- Removable plate that holds 96 pipette tips in a rack, 8 × 12 at 9 mm pitch. Holes 5.8 ± 0.1 mm; tip collars 6.4 to 7.4 mm.
- Datum: centre of the ledge it rests on, z up, front at −y; millimetres.
- Mouth: 116.6 × 80.6, rim at z 8.8; the ledge is 1.2 wide.
- Supports: five walls at x 0, ±18, ±36, each 64 long and 0.5 thick, tops at z 9.8. They have cross ribs 6 wide at y ±9, ±27.
- Front bump: 30 wide, reaches in to y −38.8, top at z 5. It must prevent reversed seating.
- Beads: 0.25 high, 14 long, at x ±40, z 2.25, on both long walls.
- The closed lid leaves 116.1 lengthwise, up to z 32.
- A pipette presses 98 N on eight tips in line; sag at most 0.5.
- Lifts out by hand with 2 to 10 N.
- Autoclaved at 121 °C; 500,000 yearly.

Ninety-six accurate holes in a plate that sees steam call for injection moulding in medical PP, with one core pin a hole. The holes widen downward so that the pins draw.

The deck is 1.5 mm thick and rests on the support walls. Under each hole a sleeve lengthens the bore to 5.5 mm in all, to keep the tip upright. Ribs tie the sleeves in pairs of columns and leave lanes for the walls. A 45 degree lead-in, 6.8 mm across at the top, centres small collars; larger ones lie flat on the deck.

Four fingers cut into the 1 mm skirt carry 0.35 mm nibs that click under the beads. They bend 0.30 mm over 6.6 mm, about 1% strain, so they can be used again and again.

A 35 mm notch clears the front bump; reversed, the plate's edge stands 5 mm high on it. Hollow tabs at the short ends, 21 mm wide and 10 mm high, give fingers a hold.

The model, in CadQuery:

```python
"""Wafer."""

from math import radians, sqrt, tan
import cadquery as cq

WALL = 1.2
PLAY = 0.3
BLEND_R = 0.6
LEAD_IN = 0.5
DRAFT = 1
RIB_DRAFT = 0.5
END_DRAFT = 15
SHUT_OFF = 3  # draft of steel on steel
COLUMNS, ROWS, PITCH, HOLE_D = 12, 8, 9, 5.8  # tip hole 200 at pitch 9
LENGTH = 119
WIDTH = 83
HEIGHT = 60
CORNER = 5.5
BAND_Z = 50
LEDGE_Z = BAND_Z + WALL
PARTITIONS = 5
PARTITION_PITCH = 2 * PITCH
BEAD_X = 40
BEAD_L = 14
BEAD_R = 1
SKIRT_T, DECK_T, WAFER_INSET = 1, 1.5, WALL + PLAY
FIELD_L, FIELD_W, FIELD_H, FIELD_R = 110, 74, 2.5, 5
FLANGE_Z = HEIGHT - LEDGE_Z
DECK_Z = FLANGE_Z + FIELD_H
NOTCH_W = 35
SLEEVE_D, SLEEVE_H, RIB_T, END_RIB_L = 7.1, 5.5, 1.1, 5
SLEEVE_Z = DECK_Z - SLEEVE_H
FINGER_W, SLOT_W, NIB_H, NIB_Z = 15, 1.2, 0.35, 1  # spring fingers in the skirt
FINGER_L, FINGER_Y = FLANGE_Z - WALL, WIDTH / 2 - WAFER_INSET - SKIRT_T / 2
TAB_X, TAB_W, TAB_H, TAB_T, TAB_R = 56, 21, 10, 3.2, 2
GRIPS, GRIP_PITCH, GRIP_L, GRIP_H, GRIP_R = 4, 1.8, 16, 0.1, 0.6


def lean(height, angle):
    return height * tan(radians(angle))


def plan(inset, corner=CORNER):
    """Length, width and corner radius of the rack's outer wall, drawn in by inset."""
    return LENGTH - 2 * inset, WIDTH - 2 * inset, corner - inset


def tier(size, z0, z1, angle):
    """A block of that plan which narrows from z0 toward z1."""
    length, width, radius = size
    outline = cq.Sketch().rect(length, width)
    if radius:
        outline = outline.vertices().fillet(radius).reset()
    return cq.Workplane("XY", origin=(0, 0, z0)).placeSketch(outline).extrude(z1 - z0, taper=angle)


def beads(wall_y, z, height):
    """Four low detent beads on the two long walls, standing outward."""
    back = wall_y - 1.5 * height
    half = sqrt(BEAD_R**2 - (back - (wall_y + height - BEAD_R)) ** 2)
    bead = (
        cq.Workplane("YZ")
        .moveTo(back, z - half)
        .threePointArc((wall_y + height, z), (back, z + half))
        .close()
        .extrude(BEAD_L / 2, both=True)
    )
    pair = bead.union(bead.mirror("XZ"))
    return pair.translate((-BEAD_X, 0, 0)).union(pair.translate((BEAD_X, 0, 0)))


def at_holes(solid):
    """A copy of the solid at each of the 96 holes."""
    return cq.Workplane("XY").rarray(PITCH, PITCH, COLUMNS, ROWS).eachpoint(lambda loc: solid.moved(loc))


def tip_holes():
    """The 96 bores; they are narrowest under their lead-ins and widen downward."""
    throat = SLEEVE_H - LEAD_IN
    bore = (
        cq.Workplane("XZ")
        .polyline([
            (0, SLEEVE_Z),
            (HOLE_D / 2 + lean(throat, RIB_DRAFT), SLEEVE_Z),
            (HOLE_D / 2, DECK_Z - LEAD_IN),
            (HOLE_D / 2 + LEAD_IN, DECK_Z),
            (0, DECK_Z),
        ])
        .close()
        .revolve(360, (0, 0, 0), (0, 1, 0))
    )
    return at_holes(bore.val())


def finger_slots():
    """A slot through the skirt on each side of each finger."""
    spread = 2 * lean(FINGER_L, SHUT_OFF)
    places = [
        (x + side * (FINGER_W + SLOT_W) / 2, y)
        for x in (-BEAD_X, BEAD_X)
        for side in (-1, 1)
        for y in (-FINGER_Y, FINGER_Y)
    ]
    return (
        cq.Workplane("XY")
        .pushPoints(places)
        .rect(SLOT_W + spread, SKIRT_T + 2 * PLAY + spread)
        .extrude(FINGER_L, taper=SHUT_OFF)
    )


tab_top, ceiling = FLANGE_Z + TAB_H, DECK_Z - DECK_T

# Skirted flange and raised field; the notch clears the rack's front bump, so the wafer seats one way round only
wafer = (
    tier(plan(WAFER_INSET), NIB_Z, FLANGE_Z, RIB_DRAFT)
    .cut(tier((NOTCH_W, WIDTH / 2, 0), FLANGE_Z, NIB_Z, RIB_DRAFT).translate((0, -WIDTH / 2, 0)))
    .union(tier((FIELD_L, FIELD_W, FIELD_R), NIB_Z, DECK_Z, RIB_DRAFT))
    .faces(">Z")
    .edges()
    .fillet(BLEND_R)
)

# The skirt's foot tapers into the base; four spring fingers have nibs that click under the base's beads
foot_lean = lean(NIB_Z, END_DRAFT)
foot_notch_w = NOTCH_W - 2 * lean(FLANGE_Z - NIB_Z, RIB_DRAFT) + 2 * foot_lean
foot_notch = tier((foot_notch_w, WIDTH - FIELD_W + 2 * foot_lean, 0), 0, NIB_Z, END_DRAFT)
foot = tier(plan(WAFER_INSET), NIB_Z, 0, END_DRAFT).cut(foot_notch.translate((0, -WIDTH / 2, 0)))
wafer = wafer.union(foot).union(beads(WIDTH / 2 - WAFER_INSET, NIB_Z, NIB_H)).cut(finger_slots())

# Grip tabs; the fine texture of their outer faces is four ribs
heights = [TAB_H - TAB_R - k * GRIP_PITCH for k in range(GRIPS)]
grips = (
    cq.Workplane("XZ")
    .pushPoints([(TAB_T / 2 - lean(h, DRAFT) + GRIP_H - GRIP_R, FLANGE_Z + h) for h in heights])
    .circle(GRIP_R)
    .extrude(GRIP_L / 2, both=True)
)
tab = (
    tier((TAB_T, TAB_W, 0), FLANGE_Z, tab_top, DRAFT)
    .faces(">Z")
    .edges("<Y or >Y")
    .fillet(TAB_R)
    .faces(">Z")
    .edges("<X or >X")
    .fillet(BLEND_R)
    .union(grips)
    .translate((TAB_X, 0, 0))
)
wafer = wafer.union(tab).union(tab.rotate((0, 0, 0), (0, 0, 1), 180))

# The underside: hollow tabs, a sleeve under each hole, and ribs that tie the sleeves but leave lanes for the partitions
tab_hollow = tier((TAB_T - 2 * SKIRT_T, TAB_W - 2 * DECK_T, 0), FLANGE_Z - WALL, tab_top - TAB_R, RIB_DRAFT)
rib_h = ceiling - SLEEVE_Z
ribs = (
    cq.Workplane("XY", origin=(0, 0, ceiling))
    .rarray(PARTITION_PITCH, PITCH, PARTITIONS + 1, ROWS)
    .rect(PITCH, RIB_T)
    .extrude(-rib_h, taper=DRAFT)
)
end_ribs = (
    cq.Workplane("XY", origin=(0, 0, ceiling))
    .rarray(FIELD_L - SKIRT_T - END_RIB_L, PITCH, 2, ROWS)
    .rect(END_RIB_L, RIB_T)
    .extrude(-rib_h, taper=DRAFT)
)
cross_ribs = (
    cq.Workplane("XY", origin=(0, 0, ceiling))
    .rarray(PITCH, PITCH, COLUMNS, 1)
    .rect(RIB_T, FIELD_W - SKIRT_T)
    .extrude(-rib_h, taper=DRAFT)
)
sleeve = cq.Solid.makeCone(SLEEVE_D / 2, SLEEVE_D / 2 + lean(rib_h, DRAFT), rib_h, cq.Vector(0, 0, SLEEVE_Z))
underside = (
    tier(plan(WAFER_INSET + SKIRT_T), 0, FLANGE_Z - WALL, RIB_DRAFT)
    .cut(tier((NOTCH_W + 2 * SKIRT_T, WIDTH / 2, 0), FLANGE_Z, 0, RIB_DRAFT).translate((0, -WIDTH / 2, 0)))
    .union(tier((FIELD_L - 2 * SKIRT_T, FIELD_W - 2 * SKIRT_T, FIELD_R - SKIRT_T), 0, ceiling, RIB_DRAFT))
    .union(tab_hollow.translate((TAB_X, 0, 0)))
    .union(tab_hollow.translate((-TAB_X, 0, 0)))
    .cut(ribs)
    .cut(end_ribs)
    .cut(cross_ribs)
    .cut(at_holes(sleeve))
)

result = wafer.cut(underside).cut(tip_holes())
```
